Design the foot of a baby's push-down spinning toy. Heights are from the table, radii from the axis, in mm.
- Pivot pin: knurled 5 mm shank, 7 long, shoulder at 11. It takes 200 N down.
- A drum of radius 50.5 spins above, lower edge at 14.
- A clear dome rests on the base at 24: outside radius 67.5, flange to 72.
- Three deck tabs, 20 wide and 2 thick, lie under the dome with their tops at 24. They reach radius 68, at 0, 120 and 240°.
- A cover ring, inside radius 77 and outside 79, meets the base at 24. Its four screw bosses end at 21, on radius 71.5, at 15, 105, 195 and 285°. They take 2.9 x 9.5 screws with 5.5 heads, 7.5 engaged.

The dome may be pulled with 90 N. Pushes land up to 31 off axis and must not tip the toy. We need 100,000 a year.

The base must stand firm, hold the pin upright and close the shell. At this volume it is injection moulded in ABS, drawn straight, with walls of about 2 mm.

It stands on a ring whose flat reaches 49.6 mm radius, well outside the 31 mm push. The pin presses into a 9 mm boss with a bore 0.05 mm under its shank, and six ribs 5 mm high stiffen the floor round it. Their tops are at 8, which leaves 6 mm below the drum. A small pad under the boss hangs 0.3 mm off the table, so a 200 N push bends the floor only that far before the table carries it.

A thin ledge at radius 66 carries the dome, with notches 2 mm deep for the deck's tabs, so the dome traps them. A lip centres the ring with 0.4 mm of play. Four wells sink the screw heads 19 mm up from the table and leave 2 mm of plastic under each head. A 90 N pull gives each screw 22.5 N.

The part in FreeCAD (millimetres):

```python
"""Base."""

import FreeCAD as App
import Part
from FreeCAD import Vector
from math import radians, sin, tan

WALL, THIN, RIB, ROOT = 2, 1.8, 1.2, 0.5  # walls, ribs and the radius at their roots
DRAFT, LEAST_DRAFT = 1, 0.6
PLAY = 0.25
LUG_GAP = 0.15
SEAM_Z = 24
FOOT_R, FOOT_H, BOWL_R, KNEE_R, KNEE_Z, KNEE_ROUND = 51, 6, 78, 77, 16, 10
RING_R = 79
FLOOR_Z, STAND_W, BASE_RIBS, BASE_RIB_H = 3, 3, 6, 5  # the base's floor, standing ring and ribs
PAD_Z = 0.3  # a pad under the pivot, which a hard push brings down on the table
LEDGE_R = 66
LEDGE_W = 1.5
LIP_GAP = 0.4
SCREW_D = 2.9
HEAD_D = 5.5
RIM_SCREWS, RIM_SCREW_R, RIM_SCREW_AT, RIM_BOSS_Z = 4, 71.5, 35, 21  # base to rim ring, sunk in the bowl's underside
PIVOT_D = 5
PIVOT_GRIP = 0.05
PIVOT_Z = 11
PIVOT_BOSS_D = 9
LEGS = 3
DECK_AT = -70
TAB_W, TAB_R = 20, 68  # a tab on each leg, trapped under the dome's flange

ORIGIN, X_AXIS, Z_AXIS = Vector(0, 0, 0), Vector(1, 0, 0), Vector(0, 0, 1)


def lean(height, angle=DRAFT):
    return abs(height) * tan(radians(angle))


def section(*corners):
    """A polygon; a third number rounds that corner."""
    points = [Vector(corner[0], 0, corner[1]) for corner in corners]
    bends = []
    for i, corner in enumerate(corners):
        point = points[i]
        if len(corner) < 3:
            bends.append([point])
            continue
        radius = corner[2]
        back = (points[i - 1] - point).normalize()
        ahead = (points[(i + 1) % len(points)] - point).normalize()
        half = back.getAngle(ahead) / 2
        reach = radius / tan(half)
        middle = point + (back + ahead).normalize() * (radius / sin(half) - radius)
        bends.append([point + back * reach, middle, point + ahead * reach])

    edges = []
    last = bends[-1][-1]
    for bend in bends:
        edges.append(Part.LineSegment(last, bend[0]).toShape())
        if len(bend) == 3:
            edges.append(Part.Arc(*bend).toShape())
        last = bend[-1]
    return Part.Face(Part.Wire(edges))


def revolved(*corners):
    """Revolves a half section of (radius, height) corners about z."""
    return section(*corners).revolve(ORIGIN, Z_AXIS, 360)


def tube(inner, outer, root, tip):
    """A ring wall, drafted from its root to its tip."""
    draft = lean(tip - root, LEAST_DRAFT)
    return revolved((inner, root), (outer, root), (outer - draft, tip), (inner + draft, tip))


def ribs(count, inner, outer, width, root, tip):
    """Radial ribs or keys, or the notches that take them, drafted from root to tip."""
    draft = lean(tip - root, LEAST_DRAFT)
    rib = Part.makeWedge(
        inner, 0, -width / 2, -width / 2 + draft, inner + draft,
        outer, abs(tip - root), width / 2, width / 2 - draft, outer - draft,
    )
    rib.rotate(ORIGIN, X_AXIS, 90 if tip > root else -90)  # the wedge narrows along y
    rib.translate(Vector(0, 0, root))
    return [rib.rotated(ORIGIN, Z_AXIS, i * 360 / count) for i in range(count)]


def rim_cones(bottom_r, top_r, height):
    """A cone at each rim screw."""
    return [Part.makeCone(bottom_r, top_r, height, at) for at in rim_screws]


rim_screws = [
    App.Rotation(Z_AXIS, RIM_SCREW_AT - DECK_AT + i * 360 / RIM_SCREWS).multVec(Vector(RIM_SCREW_R, 0, 0))
    for i in range(RIM_SCREWS)
]
lip_r, well_r, well_h = RING_R - WALL - LIP_GAP, HEAD_D / 2 + PLAY, RIM_BOSS_Z - WALL
bowl = [(0, FLOOR_Z - WALL), (FOOT_R - STAND_W - 1, FLOOR_Z - WALL), (FOOT_R - STAND_W, 0), (FOOT_R, 0, 1.5), (FOOT_R + 0.5, FOOT_H, 1),
        (KNEE_R, KNEE_Z, KNEE_ROUND), (BOWL_R, SEAM_Z)]

base = revolved(*bowl, (lip_r, SEAM_Z), (lip_r - 0.2, SEAM_Z + WALL), (lip_r - RIB, SEAM_Z + WALL),  # the lip centres the ring
                (KNEE_R - 1.8, KNEE_Z + 1.4, KNEE_ROUND - WALL), (FOOT_R - 1.4, FOOT_H + 1.4, 2), (FOOT_R - THIN, FLOOR_Z, 1), (0, FLOOR_Z))
base = base.fuse(tube(LEDGE_R, LEDGE_R + LEDGE_W, KNEE_Z - 3, SEAM_Z)).removeSplitter()
roots = [
    e for e in base.Edges
    if isinstance(e.Curve, Part.Circle)
    and LEDGE_R < e.Curve.Radius < LEDGE_R + LEDGE_W
    and e.Curve.Center.z < KNEE_Z
]
base = base.makeFillet(ROOT, roots)

# wells for the screws
wells = revolved(*bowl, (0, SEAM_Z)).common(rim_cones(well_r + THIN + lean(RIM_BOSS_Z), well_r + THIN, RIM_BOSS_Z))
base = base.fuse(wells)
base = base.cut(rim_cones(well_r + lean(well_h), well_r, well_h))
base = base.cut([Part.makeCylinder(SCREW_D / 2 + PLAY, RIM_BOSS_Z, at) for at in rim_screws])

base = base.cut(ribs(LEGS, LEDGE_R - 2, TAB_R, TAB_W + 2 * LUG_GAP, SEAM_Z, SEAM_Z - WALL))
base = base.fuse(ribs(BASE_RIBS, PIVOT_D / 2 + 0.5, FOOT_R - 1, RIB, FLOOR_Z, FLOOR_Z + BASE_RIB_H))

# the pivot's boss
boss = Part.makeCone(PIVOT_BOSS_D / 2 + lean(PIVOT_Z), PIVOT_BOSS_D / 2, PIVOT_Z - FLOOR_Z, Vector(0, 0, FLOOR_Z))
bore = Part.makeCylinder((PIVOT_D - PIVOT_GRIP) / 2, PIVOT_Z - FLOOR_Z, Vector(0, 0, FLOOR_Z))
base = base.fuse(boss).cut(bore)
base = base.fuse(tube(PIVOT_BOSS_D / 2 - RIB, PIVOT_BOSS_D / 2, FLOOR_Z - WALL, PAD_Z))

result = base
Part.show(result)
```
